A spring tensions a crawler's belt by pushing the rear idler back. This piece carries the push round the wheel to both ends of its axle. Datum: the idler's centre; outboard is positive.

- Idler: 80 mm across, 71 wide.
- Its axle offers flat seats 5 mm ahead of its axis: a notch from -54 to -41 mm, with a hole for an M5 screw, and a flat from 36.8 mm outward.
- The outer seat lies within a 6 mm plate (36.8 to 42.8), in a slot 12.3 mm high in which this piece slides.
- Spring: 18 mm across, on the centreline, ending 93 mm ahead. An M8 screw runs through it into a lock nut, 13 across and 9.2 high, which must not turn.
- A 140 mm wheel stands 139 ahead and 30 below, with a 35 mm gap between its discs. The idler moves 16 mm toward it.
- 700 N at most. Salt water, grit. 120 a year.

The push starts between the 140 mm wheel's discs and ends on both sides of the idler, so the piece is a fork. It is milled from a laser-cut 6061-T6 blank and hard anodised against grit. The slot sets its thickness: 12 mm.

A 27 mm shank runs in the 35 mm gap, 4 mm clear of each disc. The crossbar is 11 mm deep and lies 4 mm ahead of the idler. At the full 16 mm of travel it still misses the 140 mm wheel by about 2 mm, so it can hardly grow either way.

The spring's 700 N splits into about 320 N on the inner arm and 380 on the outer. Where the bar meets the shank, 320 N at 34 mm gives 45 MPa.

The inner arm is 12 mm wide, to take an M5 thread in its end. The outer is 5.2, to stay within the plate. A 13.6 x 12 mm window holds the lock nut by its flats, and the screw runs on through an 8.2 mm bore.

The part in CadQuery (millimetres):

```python
"""Idler yoke.

x runs outboard, y rearward and z up from the underside. The idler's centre, from which the brief measures, lies at (202.5, 233, 6).
"""

import cadquery as cq

PITCH = {2.5: 0.45, 3: 0.5, 4: 0.7, 5: 0.8, 6: 1, 8: 1.25}

END_Y = 233
PLATE = 6
WHEEL_IN = 167
WHEEL_OUT = 238
WHEEL_MID = (WHEEL_IN + WHEEL_OUT) / 2
WHEEL_GAP = 1.3
OUTER_X = WHEEL_OUT + WHEEL_GAP
OVAL_X = OUTER_X + PLATE
ARM_SEAT, ARM_PLAY = 5, 0.5  # both arms of the yoke bear on one plane, so far from the axis: a notch inboard, and a flat outboard
INNER_ARM, OUTER_ARM = (149, 161), (OUTER_X + ARM_PLAY, OVAL_X - 0.3)
BRACE_Y = 10
BRACE = 16
RECOIL_LONG = 122
RECOIL_Y = BRACE_Y + BRACE / 2
DRAW_NUT = (13, 9.2)
DRAW_BORE = 8.2
YOKE, YOKE_SHANK, YOKE_BAR, YOKE_CORNER = 12, 27, (178, 189), 4.5
YOKE_SEAT = RECOIL_Y + RECOIL_LONG
NUT_Y, NUT_WINDOW = YOKE_SEAT + 12, (DRAW_NUT[0] + 0.6, 12)  # the lock nut lies captive in it
ARM_Y = END_Y - ARM_SEAT
YOKE_OUTLINE = [(WHEEL_MID - YOKE_SHANK / 2, YOKE_BAR[0], YOKE_CORNER), (WHEEL_MID - YOKE_SHANK / 2, YOKE_SEAT, 2), (WHEEL_MID + YOKE_SHANK / 2, YOKE_SEAT, 2),
                (WHEEL_MID + YOKE_SHANK / 2, YOKE_BAR[0], YOKE_CORNER), (OUTER_ARM[1], YOKE_BAR[0], 6), (OUTER_ARM[1], ARM_Y, 0.5), (OUTER_ARM[0], ARM_Y, 0.5),
                (OUTER_ARM[0], YOKE_BAR[1], YOKE_CORNER), (INNER_ARM[1], YOKE_BAR[1], YOKE_CORNER), (INNER_ARM[1], ARM_Y, 0.5), (INNER_ARM[0], ARM_Y, 0.5), (INNER_ARM[0], YOKE_BAR[0], 10)]


def tapped(m, at, depth):
    """A blind thread towards -y from its mouth, drilled three pitches deeper than it is tapped."""
    thread = cq.Workplane("XZ", origin=at).circle(m / 2).extrude(depth)
    core = cq.Workplane("XZ", origin=at).circle((m - PITCH[m]) / 2).extrude(depth + 3 * PITCH[m])
    return thread.union(core)


yoke = cq.Workplane("XY").polyline([(u, v) for u, v, _ in YOKE_OUTLINE]).close().extrude(YOKE)
for u, v, radius in YOKE_OUTLINE:
    yoke = yoke.edges(cq.selectors.NearestToPointSelector((u, v, YOKE / 2))).fillet(radius)

window = (
    cq.Workplane("XY", origin=(WHEEL_MID, NUT_Y + NUT_WINDOW[1] / 2, 0))
    .rect(*NUT_WINDOW)
    .extrude(YOKE)
    .edges("|Z")
    .fillet(0.3)
)
draw_bore = (
    cq.Workplane("XZ", origin=(WHEEL_MID, YOKE_BAR[1], YOKE / 2))
    .circle(DRAW_BORE / 2)
    .extrude(YOKE_BAR[1] - YOKE_SEAT)
)

result = (
    yoke.cut(window)
    .cut(draw_bore)
    .cut(tapped(5, (sum(INNER_ARM) / 2, ARM_Y, YOKE / 2), 13))
)
```
